Two signal cables climb the back of the robot's mast into the camera head. Just below the head they need a firm hold, so that their weight, or a tug during service, never reaches the connectors.

They are soft, 5 mm in diameter, and run upright side by side, 2.7 mm either side of the centre line, on a flat metal plate 84 mm wide. The plate has two M4 threads at ±30 mm from that line, level with each other. The hold must not crush the cables however hard the screws are tightened, and must open again with ordinary tools. Indoors, in view from behind. 20 a year.

A bridge over both cables, screwed down at each end, gives the hold. I print it in PA12, left unpainted: the part is small, the number is 20, and nylon doesn't cut the jackets.

The groove decides the grip. It is 4.5 mm deep for 5 mm cables, so each is squeezed by 0.5 mm. The block's ends then land on the plate, and further tightening can't squeeze the cables any more. It can crush the nylon: under a 7 mm screw head that yields at about 0.9 N m, so I tighten to 0.5 N m. At 11 mm wide it holds the pair, 10.4 mm across, side by side.

The block is 74 × 14 × 8 mm, which leaves 3.5 mm above the groove. The 4.5 mm holes at ±30 mm stand 7 mm from the ends. The four corner edges that stand out from the plate are rounded by 3 mm.

The model, in CadQuery:

```python
"""Cable grip, drawn lying down: z = 0 is the plate's face, z points away from it, and the cables run along y."""

import cadquery as cq


def both(*points):
    """The points and their mirror images on the left side."""
    return [(side * p[0], *p[1:]) for p in points for side in (1, -1)]


CLEAR = {2: 2.4, 2.5: 2.9, 3: 3.4, 4: 4.5, 5: 5.5, 6: 6.6, 8: 9}
GRIP_SCREW_X = 30
LOW = (True, True, False)

result = (
    cq.Workplane("XY")
    .box(2 * GRIP_SCREW_X + 14, 14, 8, centered=LOW)
    .edges("|Z")
    .fillet(3)
    .cut(cq.Workplane("XY").box(11, 14, 4.5, centered=LOW))  # squeezes the two 5 mm cables
    .cut(cq.Workplane("XY").pushPoints(both((GRIP_SCREW_X, 0))).circle(CLEAR[4] / 2).extrude(8))
)
```
